Three shafts run inside one another through a robot's forearm. This is the middle one: it takes torque from a belt pulley at the rear to a splined sleeve at the front. Positions are measured forwards from the rear face of its rear outer bearing.

- Outer bearings, 40 × 52 × 7: at 0 to 7 and 682 to 689 mm.
- Inner bearings, 17 × 30 × 7, carrying the innermost shaft: at 52 to 59 and 602 to 609 mm.
- Pulley: bore 40, from −26 to −2 mm, with an 8 × 5 × 18 mm key; it must be held both ways.
- Sleeve: internal spline, module 1, 38 teeth, engaging the last 14 mm before 720 mm.
- Between bearings, the innermost shaft is 22 mm thick and the outer shaft's bore 49 mm.
- 29 Nm peak, 3,750 rpm.
- 1,500 a year.

Torque hardly matters here. The wall is thinnest under the keyseat, at 2 mm, and even there 29 Nm gives only about 8 MPa. The neighbours set the diameters.

The long middle part is 43 mm outside and 27.5 mm inside. That leaves 3 mm to the outer shaft and 2.75 mm to the inner one, and gives shoulders of about 1.5 and 1.25 mm for the bearings. The front inner seat is 0.3 mm deeper than its bearing needs, so the two inner bearings are not forced against each other.

Drawn 42CrMo4 tube saves boring 751 mm; only the ends are turned and bored. A circlip groove on each side holds the pulley. A snap-ring groove keeps the front outer bearing on. The spline is hobbed, and an 11 mm neck behind it lets the hob run out.

The model, in FreeCAD:

```python
"""A5 shaft, the middle one of the three. Z points forwards, and the brief's datum, the rear face of the rear outer bearing, lies at z = -172."""

import math
import FreeCAD as App
import Part
from FreeCAD import Vector

KEYS = {14: (5, 5, 3), 17: (5, 5, 3), 24: (8, 7, 4), 30: (6, 4, 2.5), 32: (10, 8, 5), 40: (8, 5, 3), 60: (8, 5, 3)}  # DIN 6885, the low form on tubes: width, height, depth in the shaft
SHAFT_CLIPS = {17: (16.2, 1, 21, 3.8), 40: (37.5, 1.75, 47, 6), 60: (57, 2, 69, 7.4)}  # DIN 471: groove, thickness, outside, lugs
SHAFT_RINGS = {17: (16.2, 1.2, 19.7, 0), 40: (38.5, 1.5, 43.1, 0)}
BEARINGS = {"6203": (17, 40, 12), "3006": (30, 55, 19), "3903": (17, 30, 10), "61903": (17, 30, 7), "61808": (40, 52, 7), "61812": (60, 78, 10), "61818": (90, 115, 13)}  # ISO 15
CHAMFER = 0.5
PLAY = 0.04  # off the shaft of a slip or running fit
TIGHT = 0.016  # on the shaft of a bearing seat, or off its bore
BACKLASH = 0.15
FRONT_BULKHEAD_X = 517
TOOTH_W = 22
A5_PULLEY_X, A4_PULLEY_X = -196, -166
A6_REAR_X = -120
A6_STEADY_X = 430
COUPLING_X = 549
SPLINE_MODULE = 1
SPLINE_L = 14
SPLINE_NECK = 11
Z = Vector(0, 0, 1)


def polar(r, angle):
    return Vector(r * math.cos(math.radians(angle)), r * math.sin(math.radians(angle)), 0)


def revolved(points):
    """A half section (radius, height), revolved about Z."""
    wire = Part.makePolygon([Vector(r, 0, z) for r, z in [*points, points[0]]])
    return Part.Face(wire).revolve(Vector(0, 0, 0), Z, 360)


def annulus(inside, outside, z0, z1):
    return revolved([(inside / 2, z0), (outside / 2, z0), (outside / 2, z1), (inside / 2, z1)])


def contour(start, steps, sign=1):
    """The (radius, z) corners of a row of steps, every sharp edge chamfered; sign is -1 in a bore."""
    points, z0 = [], start
    for k, (d, z1) in enumerate(steps):
        r = d / 2
        drop = [sign * (d - steps[j][0]) / 2 if 0 <= j < len(steps) else CHAMFER for j in (k - 1, k + 1)]
        a, b = [min(max(v, 0), CHAMFER) for v in drop]
        points += [(r - sign * a, z0), (r, z0 + a)] if a else [(r, z0)]
        points += [(r, z1 - b), (r - sign * b, z1)] if b else [(r, z1)]
        z0 = z1
    return [p for p, q in zip(points, [(-1, 0), *points]) if math.dist(p, q) > 1e-6]


def turn(start, outside, inside, grooves):
    shape = revolved(contour(start, outside) + contour(start, inside, -1)[::-1])
    for root, z0, z1 in grooves:
        shape = shape.cut(annulus(root, root + 20, z0, z1))
    return shape


def clip_groove(table, d, z, way):
    """The groove of a circlip that bears at z and lies toward way, against the groove's far flank."""
    root, thickness, *_ = table[d]
    return (root, *sorted((z - way * 0.1, z + way * thickness)))


def keyseat(d, z, length):
    """The closed seat of a key on the +X side of a shaft along Z."""
    width, depth = KEYS[d][0], KEYS[d][2]
    x, r, half = d / 2 - depth, width / 2, (length - width) / 2
    a, b = Vector(x, r, z - half), Vector(x, r, z + half)
    c, e = Vector(x, -r, z + half), Vector(x, -r, z - half)
    edges = [
        Part.LineSegment(a, b).toShape(),
        Part.Arc(b, Vector(x, 0, z + half + r), c).toShape(),
        Part.LineSegment(c, e).toShape(),
        Part.Arc(e, Vector(x, 0, z - half - r), a).toShape(),
    ]
    return Part.Face(Part.Wire(edges)).extrude(Vector(depth + 1, 0, 0))


def half_tooth(module, teeth, r, backlash=BACKLASH):
    """Half the angle of a 20 degree involute tooth at radius r."""
    involute = lambda a: math.tan(a) - a
    pitch_r, pressure = module * teeth / 2, math.radians(20)
    flank = math.acos(min(pitch_r * math.cos(pressure) / r, 1))
    return math.degrees((math.pi * module / 2 - backlash) / (2 * pitch_r) + involute(pressure) - involute(flank))


def interpolated(points):
    curve = Part.BSplineCurve()
    curve.interpolate(points)
    return curve.toShape()


def spur(module, teeth, addendum=1, backlash=BACKLASH):
    root, tip = module * (teeth / 2 + addendum - 2.25), module * (teeth / 2 + addendum)
    flank = [(r, half_tooth(module, teeth, r, backlash)) for r in (root + (tip - root) * k / 6 for k in range(7))]
    edges = []
    for at in (360 * k / teeth for k in range(teeth)):
        up, down = [polar(r, at - a) for r, a in flank], [polar(r, at + a) for r, a in flank[::-1]]
        edges += [
            interpolated(up),
            Part.Arc(up[-1], polar(tip, at), down[0]).toShape(),
            interpolated(down),
            Part.Arc(down[-1], polar(root, at + 180 / teeth), polar(root, at + 360 / teeth - flank[0][1])).toShape(),
        ]
    return Part.Face(Part.Wire(edges))


def spline_teeth(d):
    return round(d / SPLINE_MODULE) - 2


def spline_neck(d, end, way):
    """The groove in which the hob runs out, behind the spline on a shaft's end that looks toward way."""
    return (d - 4.6 * SPLINE_MODULE, *sorted((end - way * SPLINE_L, end - way * (SPLINE_L + SPLINE_NECK))))


def spline(d, end, way):
    """The gaps between the teeth."""
    base = Vector(0, 0, min(end, end - way * SPLINE_L))
    teeth = spur(SPLINE_MODULE, spline_teeth(d)).extrude(Z * SPLINE_L)
    teeth.translate(base)
    return Part.makeCylinder(d / 2 + 1, SPLINE_L, base).cut(teeth)


THIN_W = BEARINGS["61808"][2]
SHAFT_END = COUPLING_X - 1
A4_START = A4_PULLEY_X - 6
A5_START = A5_PULLEY_X - 7
A5_SPLINE = (40, SHAFT_END, 1)
A5_CLIPS, A5_RING = [(40, A5_PULLEY_X + TOOTH_W, 1), (40, A5_PULLEY_X - 2, -1)], (40, FRONT_BULKHEAD_X, 1)
A5_KEY = (40, A5_PULLEY_X + 10, 18)

part = turn(
    A5_START,
    outside=[(40 - PLAY, A4_START), (40 + TIGHT, A4_START + THIN_W), (43, FRONT_BULKHEAD_X - THIN_W), (40 + TIGHT, FRONT_BULKHEAD_X), (40 - PLAY, SHAFT_END)],
    inside=[(30, A6_REAR_X + THIN_W), (27.5, A6_STEADY_X - 0.3), (30, SHAFT_END)],
    grooves=[*(clip_groove(SHAFT_CLIPS, *c) for c in A5_CLIPS), clip_groove(SHAFT_RINGS, *A5_RING), spline_neck(*A5_SPLINE)],
)
part = part.cut(keyseat(*A5_KEY))
part = part.cut(spline(*A5_SPLINE))

result = part
Part.show(result)
```
